Three electronic units in an unmanned aircraft's fuselage need a common mount that lifts out with them. X = 0 is the centre plane, Y points forward, and Y = 0 is the regulator's rear screw.
- Two 20 mm wide rails run along Y at X ±110, with M4 threads in their tops at Y 7 and 119.
- Engine controller: 60 x 90 mm, 110 g, at (-78, 63), M4 screws at Y 12 and 114.
- Regulator: 84 x 114 mm, 420 g, at (0, 63), screws at Y 0 and 126. It runs warm.
- Payload socket: 34 x 40 mm, 40 g, at (76, 92), screws at Y 66 and 118.
- All three need air from below.
- A bulkhead stands at Y -18 and another tray starts at Y 140.
- Load: 3.8 g vertically. Need: 60 a year.

The units weigh 0.57 kg, so at 3.8 g the tray carries only 21 N. It has to be light, flat and easy to replace, not strong. I use 5 mm plywood, laser-cut in one pass with every hole, so no drilling jig is needed.

The outline is 250 x 142 mm, from Y -8 to 134. It leaves nearly 13 mm of wood outside the rail screw holes and nearly 6 mm outside the regulator's screw holes, and it stays clear of bulkhead and next tray.

Under each unit I cut a window 7 mm inside its case on every side. Air reaches the underside while the case still rests on a rim. The regulator's window is 70 x 100 mm, and 20 mm of wood remains between it and the controller's window. Window corners have a 4 mm radius. All screw holes are 4.5 mm, which gives M4 screws some play against the rail threads.

CAD program (build123d, mm):

```python
"""Engine tray."""

from build123d import *

BOND = 0.2
FRAME = 5
CLEAR = {3: 3.4, 4: 4.5, 5: 5.5, 6: 6.6, 8: 9}
RAIL_X = 110
BATTERY = (95, 215, 120)
BATTERY_Y = 538
BATTERY_STOP = 20
ENGINE_TRAY, PAYLOAD_TRAY, BATTERY_TRAY, POWER_TRAY, AVIONICS_TRAY = (250, -8, 134), (350, 140, 400), (384, 406, 670), (350, 724, 946), (290, 975, 1275)
PAYLOAD_DECK = 8
UNITS = {
    "Contactor": ((60, 60, 68), POWER_TRAY, (142, 800)),
    "Main fuse": ((26, 60, 26), POWER_TRAY, (70, 770)),
    "Current sensor": ((34, 36, 34), POWER_TRAY, (-70, 770)),
    "Precharge unit": ((36, 36, 20), POWER_TRAY, (20, 765)),
    "Branch fuse box": ((140, 44, 30), POWER_TRAY, (0, 850)),
    "Engine controller": ((60, 90, 24), ENGINE_TRAY, (-78, 63)),
    "Generator regulator": ((84, 114, 40), ENGINE_TRAY, (0, 63)),
    "Payload socket": ((34, 40, 26), ENGINE_TRAY, (76, 92)),
    "Autopilot": ((50, 84, 30), AVIONICS_TRAY, (0, 1150)),
    "Radio": ((58, 96, 26), AVIONICS_TRAY, (66, 1150)),
    "Power unit": ((58, 96, 54), AVIONICS_TRAY, (-66, 1150)),
    "Backup battery": ((30, 104, 34), AVIONICS_TRAY, (-128, 1090)),
    "Landing radar": ((30, 60, 22), AVIONICS_TRAY, (128, 1090)),
}


def spot(place, x=0, y=0, z=0):
    return (place * Pos(x, y, z)).position


def plan(place, x=0, y=0):
    return tuple(spot(place, x, y))[:2]


def rounded(points, radius):
    with BuildSketch() as sketch:
        add(Face(Wire.make_polygon(points)))
        fillet(sketch.vertices(), radius)
    return sketch.sketch.face()


def window(place, x0, x1, y0, y1, radius):
    """A rounded rectangle of the frame place, seen along Z."""
    return rounded([plan(place, x, y) for x, y in ((x0, y0), (x1, y0), (x1, y1), (x0, y1))], radius)


def disc(x, y, diameter):
    return Face(Wire.make_circle(diameter / 2, Plane((x, y, 0))))


def box_hole(spar, play=BOND, radius=0.4):
    y, z, width, height = spar
    return window(Pos(y, z), -width / 2 - play, width / 2 + play, -height / 2 - play, height / 2 + play, radius)


def plate(outline, thickness, holes=(), tabs=()):
    """A flat piece, even about its own XY plane."""
    upright = lambda face: face if face.normal_at().Z > 0 else -face
    with BuildPart() as part:
        with BuildSketch():
            for face in (outline, *tabs):
                add(upright(face))
            for hole in holes:
                add(upright(hole), mode=Mode.SUBTRACT)
        extrude(amount=thickness / 2, both=True)
    return part.part


def tray_screws(tray):
    ends = [BATTERY_Y + side * (BATTERY[1] + BATTERY_STOP + 2) / 2 for side in (-1, 1)] if tray == BATTERY_TRAY else [tray[1] + 15, tray[2] - 15]
    return [(x, y) for x in (-RAIL_X, RAIL_X) for y in ends]


def unit_screws(size, place):
    return [plan(place, 0, side * (size[1] / 2 + 6)) for side in (-1, 1)]


def unit_holes(tray):
    """Two screws and a cooling window for each unit."""
    units = [(size, at) for size, on, at in UNITS.values() if on == tray]
    return [disc(*p, CLEAR[4]) for size, at in units for p in unit_screws(size, Pos(*at))] + [box_hole((*at, *size[:2]), -7, 4) for size, at in units]


def deck(tray):
    return PAYLOAD_DECK if tray == PAYLOAD_TRAY else FRAME


tray = ENGINE_TRAY
holes = ()

width, back, front = tray
screws = [disc(x, y, CLEAR[4]) for x, y in tray_screws(tray) if tray != PAYLOAD_TRAY]

result = plate(window(Pos(), -width / 2, width / 2, back, front, 4), deck(tray), [*screws, *unit_holes(tray), *holes])
```
